- Job: holds one swivel castor under a mobile robot's base. The castor must not give, because a robot arm stands on the base.
- Datum: the castor's stem axis, with x and y horizontal.
- Castor: M12 stem with 25 mm of thread, pointing up. Its flat head, Ø42, bears on this part from below, and an M12 nut 10.8 mm high goes on top.
- Supports: three Ø20 spacers under the part, bored for M8 bolts, at (56, -20), (-20, 56) and (-42, -42) mm.
- Room: the base's round cover has an inner radius of 291 mm about the point (-160, -170).
- Load: up to 800 N upward at the stem, when the arm leans over this corner.
- Dry, indoors.
- 40 a year.

The part ties one stem to three spacers, so it is a flat triangle and nothing more. I cut it by laser from 8 mm S235 and zinc it. No bends or threads are needed.

The outline runs 12 mm outside the spacers' centres with round corners, which covers each Ø20 spacer fully. A long side faces the cover. The outermost corner lies about 278 mm from the cover's centre, so 13 mm stay free.

The holes are Ø13 for the stem and Ø9 for the M8 bolts. Plate and nut take 18.8 mm of the stem's 25.

The bolts in the two outer spacers hold most, about 280 N each at 59 mm from the stem, or 17 N m. Across the stem hole some 80 mm of width is left, so the stress is about 20 MPa. Strength would allow a thinner plate. I keep 8 mm for stiffness, because any sag here tilts the arm.

The model, in build123d:

```python
"""Castor plate."""

from types import SimpleNamespace as Sizes
from build123d import *

CASTOR = Sizes(at=(160, 170), r=30, width=22, trail=12, height=84, head=21, plate_t=8, hole=44, spacers=((56, -20), (-20, 56), (-42, -42)))
PITCH = {2: 0.4, 2.5: 0.45, 3: 0.5, 4: 0.7, 5: 0.8, 6: 1, 8: 1.25, 12: 1.75, 20: 1.5}  # coarse, but for M20, which is fine
CLEAR = {2.5: 2.9, 3: 3.4, 4: 4.5, 5: 5.5, 6: 6.6, 8: 9}
ON = (Align.CENTER, Align.CENTER, Align.MIN)


def rod(points, along, d, length, mode=Mode.ADD):
    with Locations(*[Plane(p, z_dir=along) for p in points]):
        Cylinder(d / 2, length, align=ON, mode=mode)


def drill(*patterns):
    """Cuts hole patterns; threads are plain, and a blind one has its core drilled two pitches deeper."""
    for h in patterns:
        rod(h.at, h.along, h.d, h.depth, Mode.SUBTRACT)
        if h.kind == "tap" and not h.through:
            rod(h.at, h.along, h.d - PITCH[h.d], h.depth + 2 * PITCH[h.d], Mode.SUBTRACT)
        if h.sink:
            with Locations(*[Plane(p, z_dir=h.along) for p in h.at]):
                Cone(h.sink / 2, 0, h.sink / 2, align=ON, mode=Mode.SUBTRACT)


def plate(outline, t, *patterns):
    with BuildPart() as piece:
        extrude(outline, t)
        drill(*patterns)
    return piece.part


def castor_outline():
    with BuildSketch() as outline:
        Polygon(*CASTOR.spacers, align=None)
        offset(amount=12)
        Circle(6.5, mode=Mode.SUBTRACT)
        with Locations(*CASTOR.spacers):
            Circle(CLEAR[8] / 2, mode=Mode.SUBTRACT)
    return outline.sketch


result = plate(castor_outline(), CASTOR.plate_t)
```
